Thirteen cables, the thickest 7 mm, cross an open slot between the base and the cabinet of a mobile robot, and this part must enclose them so that none strays into the laser scanners' view. With the top face of the cabinet floor as datum, the floor is 12.7 mm thick and has a 47.5 mm hole; on the same axis a rubber grommet with a 46.5 mm bore sits in the base, from 57.2 to 67.7 mm below the datum. It goes in from above after the cabinet is bolted on, carries no load, and 100 a year are needed.

A tube with a collar is enough. The 56.7 mm collar rests on the cabinet floor and stops the tube from falling through. The foot, 46.7 mm across, is 0.2 mm larger than the grommet's bore, so the rubber grips it and no screws are needed. The tube reaches 67.7 mm down, to the grommet's lower end.

The bore is 41 mm. Eight cables in a ring round five thin ones take about 33 mm, which leaves room to pull them through. The wall comes out at 2.85 mm, stiff enough to be pushed into rubber by hand.

Powder printing in PA12 makes tube and collar in one piece without a mould, which suits 100 a year. Both ends of the bore are chamfered so that they don't cut into the cables, and the foot's outer edge is chamfered to enter the grommet.

The part in build123d (millimetres):

```python
"""Duct. Hangs by its flange from the cabinet's floor, at z = 0; its foot is pushed into the base's grommet."""

from build123d import *

BASE_TOP = 200
DUCT_D = 46.7
DUCT_BORE = 41
DUCT_GROMMET = (50, 9)  # its hole and length
CABINET_Z = 246
PLATE_T = 12.7
FLOOR_TOP = CABINET_Z + PLATE_T


def section(points, plane=Plane.XZ):
    with BuildSketch(plane) as sketch:
        Polygon(*points, align=None)
    return sketch.sketch


def broken(points):
    """A half section from (diameter, z) corners; a third number chamfers that corner."""
    flat, out = [Vector(p[0] / 2, p[1]) for p in points], []
    for k, (p, here) in enumerate(zip(points, flat)):
        near = (flat[k - 1], flat[(k + 1) % len(flat)])
        out += [here + (q - here).normalized() * p[2] for q in near] if len(p) > 2 and p[2] else [here]
    return [(round(v.X, 4), round(v.Y, 4)) for v in out]


def turned(points):
    with BuildPart() as piece:
        revolve(section(points), Axis.Z)
    return piece.part


length, flange = FLOOR_TOP - BASE_TOP + DUCT_GROMMET[1], DUCT_D + 10

result = turned(broken([(DUCT_BORE, -length, 1), (DUCT_D, -length, 1), (DUCT_D, 0), (flange, 0), (flange, 2.5), (DUCT_BORE, 2.5, 1.5)]))
```
